- Job: bolts a small servo motor to its machine and carries the front bearing. Datum: flange face and axis, lengths rearward; angles from horizontal, seen from the rear.
- Machine: pilot 40 j6, 2.5 mm proud; four M5 on a 63 mm circle at 45°; 55 mm square, corners on 73 mm, R2.
- Bearing 28 mm outside, 8 mm wide, front face at 8 mm. Circlip ahead of it sweeps 18 mm.
- Bearing retainer, 41 mm across, from 14 mm; four M3 x 16 from the pilot side on a 33 mm circle at 0°, 90°, 180°, 270°, each with a soft aluminium sealing ring, 3.1 x 5.5 x 0.5 mm, under its head. Its 2.5 mm dowel, 17.5 mm out at 45°, reaches forward to 7 mm.
- Shaft seal 19 x 3 mm at 3.5 mm; shaft 12 mm.
- Housing from 11 mm: bore 48.2 mm, O-ring cord 1.5 mm, M3 x 10 on a 55 mm circle at 33° and every 90°.
- Loads: 289 N radial at the bearing, 80 N inward, 2.1 N m.
- Water jets. 1,500 a year.

Pilot, bearing seat and housing spigot must share one axis, and all are round, so the shield is turned from a slice of square 6061-T6 bar. A casting would need the same cuts.

The 28 mm seat is 5.8 mm deep. It ends 0.2 mm short of the retainer, so the screws clamp the bearing and not the shield. 289 N on that seat is under 2 MPa.

A 1.5 mm wall with a 12.5 mm hole shelters the seal from direct jets. The spigot's groove squeezes the 1.5 mm cord to 1.15 mm.

The pilot screws sit in counterbores that end 3.5 mm behind the flange face, on sealing rings, since their holes lead inside and would let water in. They only pull, so 0.8 mm between their holes and the bearing is enough. Three curved pockets, 8 mm deep, lighten the hub and leave 2 mm round the seat; the fourth quadrant is kept for the dowel, in a 2.7 mm hole.

The model, in CadQuery:

```python
"""Front shield."""

from math import cos, radians, sin
import cadquery as cq

SIZE = 55
CORNER_D, BLEND_R = 73, 2
SHIELD_T = 11
EDGE = 0.3  # broken edges
LEAD_IN = 0.5  # mouths of seats and the spigot's end
PILOT_D, PILOT_H = 40, 2.5
MOUNT_PCD, MOUNT_D = 63, 5.8
RECESS_D, RECESS_X = 25, 2
EXIT_D = 12.5
TIE_PCD, TIE_ANGLE = 55, 33  # the screws into the housing
PILOT_PCD = 33  # these screws only pull, so 0.8 of wall between their holes and the bearing is enough
CLEAR_M3, COUNTERBORE_D = 3.4, 5.8
TIE_SEAT_X, PILOT_SEAT_X = 8, 3.5  # floors of the counterbores
FRONT_BEARING = (12, 28, 8)  # 6001, the fixed bearing
FRONT_BEARING_X = 8
RETAINER_GAP = 0.2  # between retainer and shield, so that a bearing 0.12 under its width is still clamped
SPIGOT_PLAY = 0.04
SEAL_D = 19
SEAL_W = 3
SEAL_X = 3.5
CLIP_ROOM_D = 23
COLLAR_X = FRONT_BEARING_X + FRONT_BEARING[2]
RETAINER_GRIP = 2
RETAINER_X = COLLAR_X - RETAINER_GRIP
DOWEL_R = 17.5
DOWEL_ANGLE = 45
DOWEL_HOLE_D, DOWEL_HOLE_L = 2.7, 7.5
FRONT_SPIGOT_L, RETAINER_ROOM_D = 6.5, 42
POCKET_DEPTH = 8  # curved pockets lighten the wall round the bearing
FRONT_POCKETS = dict(r=18, width=4, starts=(107, 197, 287), arc=56)
GROOVE_W = 2
GLAND = 1.15
SPIGOT_RING_Z = 2.6  # from a shield's face to the middle of its groove
FRONT_BORE = 48.2


def polar(r, angle):
    return r * cos(radians(angle)), r * sin(radians(angle))


def circle_of(pcd, count, start=0):
    return [polar(pcd / 2, start + 360 / count * k) for k in range(count)]


MOUNT_HOLES = circle_of(MOUNT_PCD, 4, 45)
FRONT_TIES = circle_of(TIE_PCD, 4, TIE_ANGLE)
PILOT_HOLES = circle_of(PILOT_PCD, 4)
DOWEL = polar(DOWEL_R, DOWEL_ANGLE)


def turned(points):
    """A section of (radius, z) points, revolved about z."""
    return cq.Workplane("XZ").polyline(points).close().revolve(360, (0, 0, 0), (0, 1, 0))


def pockets(r, width, starts, arc):
    """Curved slots about the axis, sunk from the hub's end."""
    inner, outer = r - width / 2, r + width / 2
    sketch = cq.Workplane("XY", origin=(0, 0, HUB_END))
    for start in starts:
        middle, end = start + arc / 2, start + arc
        sketch = (
            sketch.moveTo(*polar(outer, start))
            .threePointArc(polar(outer, middle), polar(outer, end))
            .threePointArc(
                tuple(a + b for a, b in zip(polar(r, end), polar(width / 2, end + 90))),
                polar(inner, end),
            )
            .threePointArc(polar(inner, middle), polar(inner, start))
            .threePointArc(
                tuple(a + b for a, b in zip(polar(r, start), polar(width / 2, start - 90))),
                polar(outer, start),
            )
            .close()
        )
    return sketch.extrude(-POCKET_DEPTH)


def spigot(bore, face, end):
    """The (radius, z) points of a shield's spigot with its O-ring groove, from the shield's face to the spigot's end."""
    r, way = (bore - SPIGOT_PLAY) / 2, 1 if end > face else -1
    near, far, root = face + way * (SPIGOT_RING_Z - GROOVE_W / 2), face + way * (SPIGOT_RING_Z + GROOVE_W / 2), bore / 2 - GLAND
    return [(r, face), (r, near), (root, near), (root, far), (r, far), (r, end - way * LEAD_IN), (r - LEAD_IN, end)]


HUB_END = RETAINER_X - RETAINER_GAP
SHIELD_PILOT = [(PILOT_D / 2 - EDGE, -PILOT_H), (PILOT_D / 2, EDGE - PILOT_H), (PILOT_D / 2, 0)]
SHIELD_END = SHIELD_T + FRONT_SPIGOT_L
SHIELD_SPIGOT = spigot(FRONT_BORE, SHIELD_T, SHIELD_END)
SHIELD_BORE = [  # room for the retainer, bearing seat, room for the circlip, seat of the seal
    (RETAINER_ROOM_D / 2 + LEAD_IN, SHIELD_END), (RETAINER_ROOM_D / 2, SHIELD_END - LEAD_IN), (RETAINER_ROOM_D / 2, HUB_END),
    (FRONT_BEARING[1] / 2 + EDGE, HUB_END), (FRONT_BEARING[1] / 2, HUB_END - EDGE), (FRONT_BEARING[1] / 2, FRONT_BEARING_X),
    (CLIP_ROOM_D / 2, FRONT_BEARING_X), (CLIP_ROOM_D / 2, SEAL_X + SEAL_W), (SEAL_D / 2 + EDGE, SEAL_X + SEAL_W),
    (SEAL_D / 2, SEAL_X + SEAL_W - LEAD_IN), (SEAL_D / 2, SEAL_X), (EXIT_D / 2, SEAL_X), (EXIT_D / 2, RECESS_X)]
SHIELD_RECESS = [(RECESS_D / 2 + EDGE, -PILOT_H), (RECESS_D / 2, EDGE - PILOT_H), (RECESS_D / 2, RECESS_X)]

# The frame's square with its corners turned off and blended
shield = (
    cq.Workplane("XY")
    .rect(SIZE, SIZE)
    .extrude(SHIELD_T)
    .intersect(cq.Workplane("XY").circle(CORNER_D / 2).extrude(SHIELD_T))
    .edges("|Z")
    .fillet(BLEND_R)
    .faces("|Z")
    .edges()
    .chamfer(EDGE)
)

# Pilot and spigot, then everything bored along the axis
shield = shield.union(turned([(0, -PILOT_H), *SHIELD_PILOT, *SHIELD_SPIGOT, (0, SHIELD_END)]))
shield = shield.cut(turned([(0, SHIELD_END), *SHIELD_BORE, *SHIELD_RECESS[::-1], (0, -PILOT_H)]))

# Screw holes, counterbored from the front
shield = shield.cut(cq.Workplane("XY").pushPoints(MOUNT_HOLES).circle(MOUNT_D / 2).extrude(SHIELD_T))
for holes, face, seat in ((FRONT_TIES, 0, TIE_SEAT_X), (PILOT_HOLES, -PILOT_H, PILOT_SEAT_X)):
    front = cq.Workplane("XY", origin=(0, 0, face))
    shield = shield.cut(front.pushPoints(holes).circle(CLEAR_M3 / 2).extrude(SIZE))
    shield = shield.cut(front.pushPoints(holes).circle(COUNTERBORE_D / 2).extrude(seat - face))
mouth = cq.Solid.makeCone(MOUNT_D / 2 + EDGE, 0, MOUNT_D / 2 + EDGE)
shield = shield.cut(cq.Workplane("XY").pushPoints(MOUNT_HOLES + FRONT_TIES).eachpoint(lambda loc: mouth.moved(loc)))

# Dowel hole with its lead-in
dowel_mouth = cq.Solid.makeCone(
    DOWEL_HOLE_D / 2 + LEAD_IN, 0, DOWEL_HOLE_D / 2 + LEAD_IN, cq.Vector(*DOWEL, HUB_END), cq.Vector(0, 0, -1)
)
shield = shield.cut(cq.Workplane("XY", origin=(*DOWEL, HUB_END)).circle(DOWEL_HOLE_D / 2).extrude(-DOWEL_HOLE_L))
shield = shield.cut(cq.Workplane(obj=dowel_mouth))

shield = shield.cut(pockets(**FRONT_POCKETS))

result = shield
```
